A worm reducer turns a pipe-rolling wheel through one pair of spur gears. This is the larger gear, on the wheel's own shaft. Depths run back from the wheel's mid-plane.

- It meshes with a 19-tooth pinion, module 3, 20° pressure angle, 85.5 mm below the shaft, toothed from 90 to 126 mm depth.
- It turns at half the pinion's speed, up to 4.3 rpm, both ways.
- Torque: 226 N m.
- Shaft: 44.98 mm, with a 14 x 9 x 63 mm key from 61.5 to 124.5 mm depth that stands 3.5 mm proud. The shaft has no shoulder to hold the gear in place.
- Walls: a plate ends at 51 mm depth, another starts at 128 mm. The cover is 62 mm from the axis.
- A bar crosses below the shaft from 51 to 76 mm depth, its top 41 mm under the axis.
- Greased by hand; some grinding dust gets in.
- 300 a year.

Half the pinion's speed means 38 teeth, and 3 x (19 + 38) / 2 gives the 85.5 mm between centres. The gear is 120 mm over its teeth, which leaves 2 mm under the cover.

The teeth can't lie over the bar, which is only 41 mm below the axis. They sit at the rear, 36 mm wide like the pinion's, and a 68 mm hub reaches forward, 7 mm above the bar. Gear and hub together are 66 mm long and cover the whole key. Its flank sees 226 N m / 22.5 mm = 10 kN on 49 x 3.1 mm, or 66 MPa.

An M6 set screw through the hub presses on the key and keeps the gear from sliding along the shaft.

At the pitch circle the teeth carry 226 N m / 57 mm = 4.0 kN. C45 can be hardened on the teeth alone, which helps against dust in the grease. The blank is turned, the teeth hobbed 0.15 mm thin for backlash, and the keyway broached.

CAD program (CadQuery, mm):

```python
"""Wheel gear. z = 0 is its rear face, at 126 mm depth, and z runs forward, toward the wheel."""

import math
import cadquery as cq

LEAD_IN = 1
GEAR_SEAT = 45
MODULE = 3
GEAR_TEETH = 38
BACKLASH = 0.15
GEAR_W = 36
GEAR_HUB_D = 68
GEAR_L = 66
PINION_L = 50
GEAR_FILLET = 2
GEAR_SCREW = 6
GEAR_SCREW_Z = (GEAR_W + PINION_L) / 2
KEYWAY_R = 0.5
KEYS = {11: (4, 4, 2.5, 1.8), 25: (8, 7, 4, 3.3), 40: (12, 8, 5, 3.3), 45: (14, 9, 5.5, 3.8)}  # DIN 6885: width, height, depth in shaft and hub

teeth = GEAR_TEETH
bore = GEAR_SEAT
hub_d = GEAR_HUB_D
length = GEAR_L

pitch, pressure = MODULE * teeth / 2, math.radians(20)
base, root, tip = pitch * math.cos(pressure), pitch - 1.25 * MODULE, pitch + MODULE


def flank(r):
    roll = math.acos(base / r)
    angle = (math.pi * MODULE / 2 - BACKLASH) / (2 * pitch) + math.tan(pressure) - pressure - math.tan(roll) + roll
    return r * math.cos(angle), r * math.sin(angle)


upper = [flank(base + (tip - base) * k / 5) for k in range(6)]
lower = [(x, -y) for x, y in upper]
foot = (root - 1, upper[0][1] + 0.5)
tooth = (
    cq.Workplane("XY")
    .spline(lower)
    .threePointArc((tip, 0), upper[-1])
    .spline(upper[-2::-1], includeCurrent=True)
    .lineTo(*foot)
    .lineTo(foot[0], -foot[1])
    .lineTo(*lower[0])
    .wire()
    .extrude(GEAR_W)
)
toothing = cq.Workplane("XY").polarArray(0, -90, 360, teeth).eachpoint(lambda loc: tooth.val().moved(loc))

# wheel and hub
gear = cq.Workplane("XY").circle(root).extrude(GEAR_W)
gear = gear.faces(">Z").workplane().circle(hub_d / 2).extrude(length - GEAR_W)
gear = gear.edges(cq.selectors.RadiusNthSelector(0)).edges("<Z").fillet(GEAR_FILLET)

# bore, with its mouths and the hub's rim chamfered
gear = gear.faces(">Z").workplane().hole(bore)
gear = gear.faces(">Z").edges().chamfer(LEAD_IN)
gear = gear.faces("<Z").edges(cq.selectors.RadiusNthSelector(0)).chamfer(LEAD_IN)

gear = gear.union(toothing)

# keyway at +y
width, _, _, depth = KEYS[bore]
keyway = (
    cq.Workplane("XY")
    .box(width, bore / 2 + depth, length, centered=(True, False, False))
    .edges("|Z and >Y")
    .fillet(KEYWAY_R)
)
gear = gear.cut(keyway)

# M6
screw = cq.Workplane("XZ", origin=(0, 0, GEAR_SCREW_Z)).circle(GEAR_SCREW / 2).extrude(-hub_d)
result = gear.cut(screw)
```
